Side frame of a belt-driven roller conveyor for 6 kg cartons, 325 wide. Three of its four frames should be one part, usable on either side.

- Datum: the middle of a 1672 long section, and the floor.
- Inner faces of the frames stand 390 apart.
- 22 rollers, 48 across, at a pitch of 76, tops at 610. Sprung hexagon axles, 11 across flats.
- A tail pulley on the same kind of axle, at height 519, under an end roller.
- The drive belt's lower run is at 476.
- Supports at height 440: M8 threads 816 each way from the middle, 25 outside the inner face.
- A bar inside presses the belt up. It has M6 threads at height 544, at -640, -290, 60, 410 and 760, and needs 4 mm of adjustment each way.
- Strips and guides on top use M6 at 400 and 700 each way. A pan below uses M6 at 650 each way. All these screws too sit 25 outside the inner face.
- 120 a year.

Light cartons hardly load this frame. What it needs is many holes in line, so I laser cut 3 mm mild steel flat and fold it into a channel.

The web runs from the supports at 440 to 620. That hides the belt's lower run and leaves a 10 mm edge above the rollers, which keeps cartons on. The 42 mm flanges turn outward, so the inner face stays smooth and the screws stay reachable.

The roller holes are hexagons, 11.3 across flats: axles snap in and cannot turn. I cut the tail pulley's hole at both ends, since a frame turned round for the other side then still fits. Five upright slots, 7 wide with 8 of travel, let the pressure bar move up or down by 4.

The flanges have 9 mm holes for M6 rivet nuts, and 10.5 holes at the supports, where the folded sheet needs some freedom.

The model, in CadQuery:

```python
"""Infeed rail."""

import math
import cadquery as cq

WIDE = {4: 5.5, 5: 7, 6: 8.5, 8: 10.5, 10: 13, 12: 15, 16: 19, 20: 24}  # clearance in folded, welded and unmachined pieces
RIVET_NUT = {5: (7, 10), 6: (9, 13), 10: (13, 19)}  # hole, length as set
BEND_RADIUS = 1.5  # inside, in thicknesses

INFEED_SPAN = 390
INFEED_LOW = 440
INFEED_HIGH = 620
INFEED_TOP = 610
CASE_ROLLER, CASE_PITCH, CASE_ROLLERS, CASE_HEX, BELT_WHEEL, FLAT_BELT = 48, 76, 22, 11, 80, 3
INFEED_LONG = CASE_PITCH * CASE_ROLLERS  # each of two sections
BELT_Z = INFEED_TOP - CASE_ROLLER - FLAT_BELT - BELT_WHEEL / 2

INFEED_SCREW, INFEED_FLANGE = INFEED_SPAN / 2 + 25, 42
CASE_XS = [CASE_PITCH * (k + 0.5) - INFEED_LONG / 2 for k in range(CASE_ROLLERS)]
INFEED_FEET, STRIP_SCREWS = (20 - INFEED_LONG / 2, INFEED_LONG / 2 - 20), (-700, -400, 400, 700)
SLIDER_THICK, SLIDER_X, SLIDER_SET, WEAR_STRIP, STRIP_SQUEEZE = 12, 60, 4, 12, 3
SLIDER_Z = BELT_Z + BELT_WHEEL / 2 - WEAR_STRIP + STRIP_SQUEEZE - SLIDER_THICK / 2
SLIDER_SCREWS = [(SLIDER_X + 350 * k, SLIDER_Z) for k in range(-2, 3)]
PAN_SCREWS = (-650, 650)


def flange_holes(xs, d, z, thick):
    """Holes along a flange whose underside is at z."""
    return (
        cq.Workplane("XY", origin=(0, INFEED_SCREW, z))
        .pushPoints([(x, 0) for x in xs])
        .circle(d / 2)
        .extrude(thick)
    )


def make_infeed_rail():
    web, thick = INFEED_SPAN / 2, 3
    high = INFEED_HIGH - INFEED_LOW
    inside = BEND_RADIUS * thick

    # the folded channel, open away from the belt
    room = (
        cq.Workplane("XY")
        .box(INFEED_LONG + 20, INFEED_FLANGE, high - 2 * thick, centered=(True, False, False))
        .edges("|X and <Y")
        .fillet(inside)
        .translate((0, web + thick, INFEED_LOW + thick))
    )
    channel = (
        cq.Workplane("XY")
        .box(INFEED_LONG, INFEED_FLANGE, high, centered=(True, False, False))
        .edges("|X and <Y")
        .fillet(inside + thick)
        .translate((0, web, INFEED_LOW))
        .cut(room)
    )

    # hexagons for the axles and slots for the slider's screws, through the web
    axles = [(x, INFEED_TOP - CASE_ROLLER / 2) for x in CASE_XS] + [(x, BELT_Z) for x in (CASE_XS[0], CASE_XS[-1])]
    across_web = cq.Plane.named("XZ", origin=(0, web + 5, 0))
    hexagons = (
        cq.Workplane(across_web)
        .pushPoints(axles)
        .polygon(6, (CASE_HEX + 0.3) / math.cos(math.radians(30)))
        .extrude(10)
    )
    slots = (
        cq.Workplane(across_web)
        .pushPoints(SLIDER_SCREWS)
        .slot2D(2 * SLIDER_SET + 7, 7, 90)
        .extrude(10)
    )

    return (
        channel.cut(hexagons)
        .cut(slots)
        .cut(flange_holes(INFEED_FEET, WIDE[8], INFEED_LOW, thick))
        .cut(flange_holes(STRIP_SCREWS, RIVET_NUT[6][0], INFEED_HIGH - thick, thick))
        .cut(flange_holes(PAN_SCREWS, RIVET_NUT[6][0], INFEED_LOW, thick))
    )


result = make_infeed_rail()
```
